A replica beetle's wing folds once at mid span, and the outer half must fold as the root does, with no drive of its own.

- Datum: the inner face of the outer half's plate. The plate is 0.6 mm thick with a 0.5 mm hole, and must turn together with this part.
- The inner half's boss starts 0.1 mm from that face. It is 1.2 mm thick and 1.9 mm across, with a 0.7 mm bore in which this part turns.
- On the boss's far side arrives a cord, 0.1 mm thick and 0.2 mm wide. At the wing's root it runs on a 2.1 mm spool.
- When the root turns 85°, the outer half must turn 170°.
- Drag at the root from this motion: about 0.05 mN m.
- Two per replica, 100 a year.

Bearing, spool and coupling to the outer wing all lie on one axis, so a single stepped pin, turned from stainless steel 303, does all three jobs.

The ratio sets the spool. Measured to the cord's middle, the root spool is 2.1 + 0.1 = 2.2 mm across. Half of that is 1.1 mm, so this spool is 1.0 mm. The cord goes half round it and back to the root, and would slip on the smooth steel. So it is glued to the spool at half fold, in the middle of that arc: the spool then turns 85° each way, and the glued spot stays within the 90° of cord on either side. It leaves 0.25 mm for the 0.2 mm cord, between two 1.3 mm flanges: one 0.15 mm thick on the outside, and one 0.1 mm thick next to the boss. The boss, at 1.9 mm, would not close that side safely by itself: the pin can slide 0.1 + 0.05 = 0.15 mm in the bore, and a slack cord, 0.1 mm thick, could then slip under a plain spool and jam the fold.

The running part is 0.67 mm thick, for 0.03 mm of play in the bore. It is 1.35 mm long: the 0.1 mm gap, the 1.2 mm boss and 0.05 mm of freedom under the spool. The tip, 0.45 mm thick and 0.57 mm long, is glued in the outer plate and ends just short of its far face. The shoulder above the tip sets the depth.

CAD program (CadQuery, mm):

```python
"""Tip pivot. Its head is the spool that turns the tip."""

import cadquery as cq

GLUE = 0.03
TONGUE, SLOT = 1.2, 1.4
END_PLAY, HEAD_PLAY = (SLOT - TONGUE) / 2, 0.05
PIN_HOLE, PIN_SEAT = 0.7, 0.5
RUNNING, SEATED, PIN_CHAMFER = 0.03, 0.05, 0.06  # the two clearances come off the pin
PIN_D = PIN_HOLE - RUNNING
TIP_SPOOL, SPOOL_HIGH = 1.0, 0.35
FLANGE = 0.15
INNER_FLANGE = 0.1  # next to the boss, it keeps a slack cord from slipping under the tip's spool; it comes off the spool's height
VEIN_T = 0.6
steps = [  # diameter and length of each step, from the tip
    (PIN_SEAT - SEATED, VEIN_T - GLUE),
    (PIN_D, END_PLAY + TONGUE + HEAD_PLAY),
    (TIP_SPOOL + 2 * FLANGE, INNER_FLANGE),
    (TIP_SPOOL, SPOOL_HIGH - INNER_FLANGE),
    (TIP_SPOOL + 2 * FLANGE, FLANGE),
]

tip_d, tip_length = steps[0]
pin = cq.Workplane("XY", origin=(0, 0, -tip_length)).circle(tip_d / 2).extrude(tip_length)
for d, length in steps[1:]:
    pin = pin.faces(">Z").workplane().circle(d / 2).extrude(length)

result = pin.faces("<Z").edges().chamfer(PIN_CHAMFER)
```
